A robot hand's thumb is swung by a small servo, and this piece passes the torque from the servo's shaft into the thumb. Measured from the servo's front face, the shaft is 5 mm thick, has two flats 3 mm apart from 6.5 mm on, and ends at 15.5 mm. A fixed plate ends at 6 mm. The thumb is printed nylon, and its root is a boss 18 mm across that reaches from 7 to 21 mm. Torque is 0.3 N·m in steady use and 1.2 N·m at its peak, and it reverses with every note, so nothing may work loose or rattle. The thumb must come off the shaft for repair. Forty are needed a year.

Nylon straight on the shaft would fail. The flats are 4 mm wide and 8.5 mm of them is engaged, so the peak torque presses with 6 × 1,200 / (4² × 8.5) = 53 MPa, more than printed nylon stands.

A steel block spreads the load. With 10 mm sides and 9 mm length, it meets the nylon at 3 × 1,200 / (10² × 9) = 4 MPa, and leaves about 1.8 mm of the boss at its corners. Square bar gives the four faces as bought, so I saw it to length. Stainless 303 cuts easily.

The slot through it is 3.03 x 5.03 mm, broached square to fit the flats. An M3 thread in one side, at mid-length, takes a set screw that presses on a flat, removes the last play and lets the thumb come off. Thread-locker keeps the screw from working loose, and the key reaches it through a 3.4 mm hole in the boss's side, 11.5 mm from the servo's front face. The block itself is bonded into the nylon, in a pocket 10.2 mm square.

The model, in build123d:

```python
"""Thumb hub."""

from collections import namedtuple
from functools import cache
from build123d import *

SLIP = 0.03  # clearance of the slot round the shaft, added to the slot
PITCH = {1.6: 0.35, 2: 0.4, 2.5: 0.45, 3: 0.5, 4: 0.7, 5: 0.8, 6: 1.0, 8: 1.25}  # ISO coarse threads
DRILL_POINT = 0.18  # height of a 140 degree point over its diameter
X = Vector(1, 0, 0)
ON_FACE = (Align.CENTER, Align.CENTER, Align.MIN)


def facing(origin, z_dir):
    return Plane(origin=Vector(origin), z_dir=Vector(z_dir)).location


Bore = namedtuple("Bore", "at along d depth kind through sink")  # kind: drill, tap or ream; sink: countersink diameter


def tapped(at, along, screw, depth, through=False):
    return Bore(Vector(at), Vector(along), screw, depth, "tap", through, 0)


def drilled_depth(hole):
    return hole.depth + (0 if hole.through or hole.kind == "drill" else 2 * PITCH[hole.d] if hole.kind == "tap" else 1)


def drill(holes):
    """Cuts a list of holes into the piece that is being built."""
    cutters = []
    for hole in holes:
        r, deep = hole.d / 2, drilled_depth(hole)
        core = r - PITCH[hole.d] / 2 if hole.kind == "tap" else r - 0.1 if deep > hole.depth else r
        mouth = [(hole.sink / 2, 0), (r, hole.sink / 2 - r)] if hole.sink else [(r, 0)]
        step = [(core, hole.depth), (core, deep)] if deep > hole.depth else []
        tip = deep if hole.through else deep + 2 * core * DRILL_POINT
        corners = [(0, 0), *mouth, (r, hole.depth), *step, (0, tip)]
        cutter = Solid.revolve(Face(Wire.make_polygon([(a, 0, b) for a, b in corners])), 360, Axis.Z)
        cutters.append(facing(hole.at, hole.along) * cutter)
    if cutters:
        add(cutters, mode=Mode.SUBTRACT)


THUMB_HUB = 10
THUMB_HUB_LONG = 9
SERVO_SHAFT = 5
SERVO_FLAT = 1.5
THUMB_HUB_SLOT = (2 * SERVO_FLAT + SLIP, SERVO_SHAFT + SLIP)


def thumb_hub_holes():
    return [tapped((-THUMB_HUB / 2, 0, THUMB_HUB_LONG / 2), X, 3, (THUMB_HUB - THUMB_HUB_SLOT[0]) / 2, True)]


@cache
def make_thumb_hub():
    """Steel, bonded into the thumb: it takes the flats of the servo's shaft and the set screw, and gives the torque to the nylon over four wide faces. z = 0 is its end toward the servo, 7 mm from the servo's front face."""
    with BuildPart() as hub:
        Box(THUMB_HUB, THUMB_HUB, THUMB_HUB_LONG, align=ON_FACE)
        Box(*THUMB_HUB_SLOT, THUMB_HUB_LONG, align=ON_FACE, mode=Mode.SUBTRACT)
        drill(thumb_hub_holes())
    return hub.part


result = make_thumb_hub()
```
